The back of the AGV's charging block has two open chambers with live 48 V screw heads in them. We need a cover for both, 300 a year.

Work from the middle of the block's back face, which is 178 wide and 26 high. The chambers span 11 to 57 mm on each side of the middle and are 18 high. Leads leave upward through slots in the block, not through the cover. The block has an M4 thread 10 deep at 67 on each side.

The chassis plate's edge stands 9 mm behind that face. It is 6 thick, with its top level with the block's middle, and runs the full width. When the vehicle docks hard, the block is pushed back with up to 900 N, and the chassis edge must catch it before the block's brackets bend. The cover lies in that path and must not bridge the poles.

This cover is also a bumper, and that sets its thickness. At 8 mm it fills all but 1 mm of the gap to the chassis edge, so a hard docking moves the block only that far. The edge bears on about 160 × 6 mm, so 900 N gives roughly 1 MPa, which acetal carries easily. Acetal also insulates the poles from each other and from the steel behind.

A flat plate is all the job needs. It is laser-cut at 160 × 26 mm with R2 corners, which laps 23 mm past the chambers at each end and stays within the block.

The two M4 screws are countersunk at 67 mm from the middle. A raised head would meet the chassis edge first and put the whole blow on two points. The sink is about 2 mm deep and leaves nearly 6 mm under the head.

The model, in OpenSCAD:

```openscad
// Terminal cover.

$fn = 96;

CHARGE_H = 26;
TERMINAL_COVER_W = 160;
TERMINAL_COVER_T = 8;
TERMINAL_SCREW_Y = 67;
TERMINAL_SCREW = 4;
CLEAR = 4.5;
CSK = 2.24;  // head of ISO 10642 over its size
CORNER_R = 2;
eps = 0.01;

TERMINAL_SCREWS = [[TERMINAL_SCREW_Y, 0], [-TERMINAL_SCREW_Y, 0]];

module rectangle_rounded(w, h, r) {
    offset(r = r)
        square([w - 2 * r, h - 2 * r], center = true);
}

// 90 degree countersink with its head at height z, and a through hole below it
module countersunk(size, clear, z, points) {
    head_r = CSK * size / 2;
    for (p = points)
        translate([p[0], p[1], 0]) {
            translate([0, 0, -eps])
                cylinder(h = z + 2 * eps, d = clear);
            translate([0, 0, z - head_r])
                cylinder(h = head_r + eps, r1 = 0, r2 = head_r + eps);
        }
}

module cover() {
    difference() {
        linear_extrude(height = TERMINAL_COVER_T)
            rectangle_rounded(TERMINAL_COVER_W, CHARGE_H, CORNER_R);
        countersunk(TERMINAL_SCREW, CLEAR, TERMINAL_COVER_T, TERMINAL_SCREWS);
    }
}

cover();
```
